Behind the shoulder of a robot arm a sloping opening gives access to a battery, circuit boards and two mounting bolts, and this part closes it to IP40. The machined seat slopes at 38° and is 126 mm wide; over its lowest 25 mm it narrows to 58 mm, following the housing's vertical rear walls. One M4 thread lies on the centre line, 9 mm up from the lower end; two more lie 67 mm further up the slope, 54 mm to each side, and the seat ends 13 mm beyond them. The part is in full view and comes off for each change of battery. It carries no load beyond knocks. 1,500 are needed a year.

Being visible, closed on top and needed 1,500 times a year, it is an ABS moulding with walls of 2.5 mm. It draws square to the sloping seat. Its sides lean in by about 6°, and its rear walls, which continue the housing's vertical ones, lean by up to 38° in the mould, so nothing catches.

The roof rises to 17 mm above the seat and falls toward the upper end. At the two upper screws it is still 6.5 mm high: 2.5 mm of plastic under the head and 4 mm for the head of an M4 cap screw. Each screw sits in a pocket 11 mm wide that opens to the nearest edge, so a key reaches it. Three screws are enough and make battery changes quick. The roof's edges are blended by 3 mm at the rear walls; along the sides the lean of the walls cuts into that blend, and the upper edge is left plain. The gate is on the upper end.

ABS cracks from sharp inside corners when it is knocked. Those along the walls, round the screw bosses and in the screw pockets are therefore rounded by at least 1 mm. In the pockets this leaves a flat 9 mm wide for the screw's 7 mm head.

CAD program (FreeCAD, mm):

```python
"""Arm 1 top cover.

Z is square to the sloping seat, which lies at Z = 245. X runs up the slope, and the seat's lower end is at X = 88.6 on the centre line.
The plan and the roof are sketched upright, as the cover sits on the arm, and then tilted into this frame.
"""

import math
import FreeCAD as App
import Part
from FreeCAD import Vector

SHELL = 2.5  # moulded covers
WALL_FILLET, ROOF_FILLET, SEAT_FILLET = 2, 1, 1  # inside corners: upright ones between walls, those round the roof, and those round screw seats
GATE_LAND = (7, 1.8, 0.1)  # the flat on a cover's skirt at which its gate is cut off: width, height, and rise over the rim's edge
DRAFT = math.tan(math.radians(1.1))
BLEND = 3
CLEAR = 4.5  # clearance hole for M4


def box(u0, u1, v0, v1, r=0):
    return [(u0, v0, r), (u1, v0, r), (u1, v1, r), (u0, v1, r)]


def up_down(half):
    return half + [(p[0], -p[1], *p[2:]) for p in reversed(half)]


def contour(sketch, inset=0, level=0):
    """Wire round an anticlockwise sketch of (u, v, corner radius) that is drawn inset further in."""
    points = [Vector(p[0], p[1], level) for p in sketch]
    arcs = []
    for k, (point, corner) in enumerate(zip(points, sketch)):
        come = (point - points[k - 1]).normalize()
        go = (points[(k + 1) % len(points)] - point).normalize()
        side = math.copysign(1, come.cross(go).z)
        r = side * max(corner[2] - side * inset, 0.5) if corner[2:] and corner[2] else 0
        both = come + go
        centre = point + Vector(-both.y, both.x, 0) * ((inset + r) / (1 + come.dot(go)))
        both.normalize()
        arcs.append([centre + Vector(d.y, -d.x, 0) * r for d in (come, both, go)])
    edges = []
    for (start, middle, end), (after, _, _) in zip(arcs, arcs[1:] + arcs[:1]):
        if (middle - start).Length > 1e-6:
            edges.append(Part.Arc(start, middle, end).toShape())
        if (after - end).Length > 1e-6:
            edges.append(Part.LineSegment(end, after).toShape())
    return Part.Wire(edges)


def lofted(sketch, rows):
    """Lofts a sketch through rows of (level, inset)."""
    return Part.makeLoft([contour(sketch, inset, level) for level, inset in rows], True, True)


ARM1_HALF = 63
LEAN = 38  # slope of the seat, in degrees
TOP_SEAT = 245  # the seat's level in the tilted frame
TOP_SCREWS = [(98, 0, 180), (165, -54, 270), (165, 54, 90)]


def slot(u, v, angle, length, r, level):
    """Wire of a slot that runs from u, v toward angle."""
    along = Vector(math.cos(math.radians(angle)), math.sin(math.radians(angle)), 0)
    across = Vector(-along.y, along.x, 0)
    a = Vector(u, v, level)
    b = a + along * length
    return Part.Wire([
        Part.Arc(a + across * r, a - along * r, a - across * r).toShape(),
        Part.LineSegment(a - across * r, b - across * r).toShape(),
        Part.Arc(b - across * r, b + along * r, b + across * r).toShape(),
        Part.LineSegment(b + across * r, a + across * r).toShape(),
    ])


def screw_pocket(screw, d, floor, top, corner):
    """A pocket round a cover's screw (u, v, angle), open toward angle and widening toward the top."""
    (u, v, angle), length = screw, 25
    wider = 2 * DRAFT * (top - floor)
    pocket = Part.makeLoft([slot(u, v, angle, length, d / 2, floor), slot(u, v, angle, length, d / 2 + wider, top)], True, True)
    return pocket.makeFillet(corner, [e for e in pocket.Edges if e.CenterOfMass.z < floor + 0.001])


def looks_up(face, least):
    u0, u1, v0, v1 = face.ParameterRange
    return face.normalAt((u0 + u1) / 2, (v0 + v1) / 2).z > least


def among(edge, edges):
    return any(edge.isSame(other) for other in edges)


def creases(room, floor):
    """The edges at which the faces of a cover's room meet at an angle, but for those of its open side."""
    found = []
    for edge in room.Edges:
        if edge.CenterOfMass.z < floor + 0.01:
            continue
        middle = edge.valueAt(edge.getParameterByLength(edge.Length / 2))
        normals = [face.normalAt(*face.Surface.parameter(middle)) for face in room.Faces if among(edge, face.Edges)]
        if len(normals) > 1 and math.degrees(normals[0].getAngle(normals[1])) > 10:
            found.append(edge)
    return found


COVER_SEAT = 2.5
TOP_COVER_PLAN = [(-81, 0), *up_down([(-80.4, -29, 12), (-61, -ARM1_HALF, 6), (20, -ARM1_HALF)])]
TOP_COVER_ROOF = [(-95, 230), (20, 230), (20, 313.5), (-34, 297, 25), (-62, 284, 12), (-95, 253)]
TOP_COVER_FRONT = 175
# The room under the cover, before the wall comes off: its outline on the seat goes round the screw pockets.
# Its rear walls run on past the sides, and its roof has wider bends, so that all its edges can be rounded.
TOP_ROOM_OUTLINE = up_down([(103.5, -5.5, 4), (70, -5.5), (70, 0.1 - ARM1_HALF), (159.5, 0.1 - ARM1_HALF, 6), (159.5, -48.5, 5.5), (TOP_COVER_FRONT, -48.5, 6)])
TOP_ROOM_PLAN = [(-81, 0), *up_down([(-80.4, -29, 12), (-51, -80.5), (20, -80.5)])]
TOP_ROOM_ROOF = [(-95, 230), (20, 230), (20, 313.5), (-34, 297, 100), (-62, 284, 40), (-95, 253)]


def upright(plan, roof, wall=0):
    """The plan's walls under the roof, as the cover sits on the arm."""
    walls = Part.Face(contour(plan, wall, 235)).extrude(Vector(0, 0, 85))
    profile = Part.Face(contour(roof, wall))
    profile.rotate(Vector(0, 0, 0), Vector(1, 0, 0), 90)
    profile.translate(Vector(0, -70, 0))
    return walls.common(profile.extrude(Vector(0, 140, 0)))


def tilted(shape):
    return shape.rotated(Vector(0, 0, 0), Vector(0, 1, 0), LEAN)


def top_hump():
    hump = upright(TOP_COVER_PLAN, TOP_COVER_ROOF)
    roof = [edge for face in hump.Faces if looks_up(face, 0.5) for edge in face.Edges]
    walls = [edge for face in hump.Faces if not looks_up(face, 0.5) for edge in face.Edges]
    return tilted(hump.makeFillet(BLEND, [edge for edge in roof if among(edge, walls)]))


def top_skin():
    skin = lofted(box(70, TOP_COVER_FRONT, 0.1 - ARM1_HALF, ARM1_HALF - 0.1, 3), [(TOP_SEAT, 0), (TOP_SEAT + 25, 2.5)])
    return skin.common(top_hump())


def top_room(wall):
    """The room under the cover. Its upright corners are rounded first, which leaves one smooth edge round its roof."""
    floor = TOP_SEAT - wall
    room = lofted(TOP_ROOM_OUTLINE, [(floor, 0.9 * wall), (TOP_SEAT + 25, wall + 2.5)])
    room = room.common(tilted(upright(TOP_ROOM_PLAN, TOP_ROOM_ROOF, wall)))
    roof = [edge for face in room.Faces if looks_up(face, 0.9) for edge in face.Edges]
    room = room.makeFillet(WALL_FILLET, [edge for edge in creases(room, floor) if not among(edge, roof)])
    return room.makeFillet(ROOF_FILLET, creases(room, floor))


rim = TOP_SEAT
top = TOP_SEAT + 22
thread = 4
pocket = 3 * thread - 1

cover = top_skin().cut(top_room(SHELL))
for screw in TOP_SCREWS:
    cover = cover.cut(screw_pocket(screw, pocket, rim + COVER_SEAT, top + 1, SEAT_FILLET))
    cover = cover.cut(Part.makeCylinder(CLEAR / 2, top - rim, Vector(screw[0], screw[1], rim)))

width, height, rise = GATE_LAND
land = Part.makeBox(height + rise, width, height, Vector(TOP_COVER_FRONT - height, -width / 2, rim))
cover = cover.fuse(land).removeSplitter()

result = cover
Part.show(result)
```
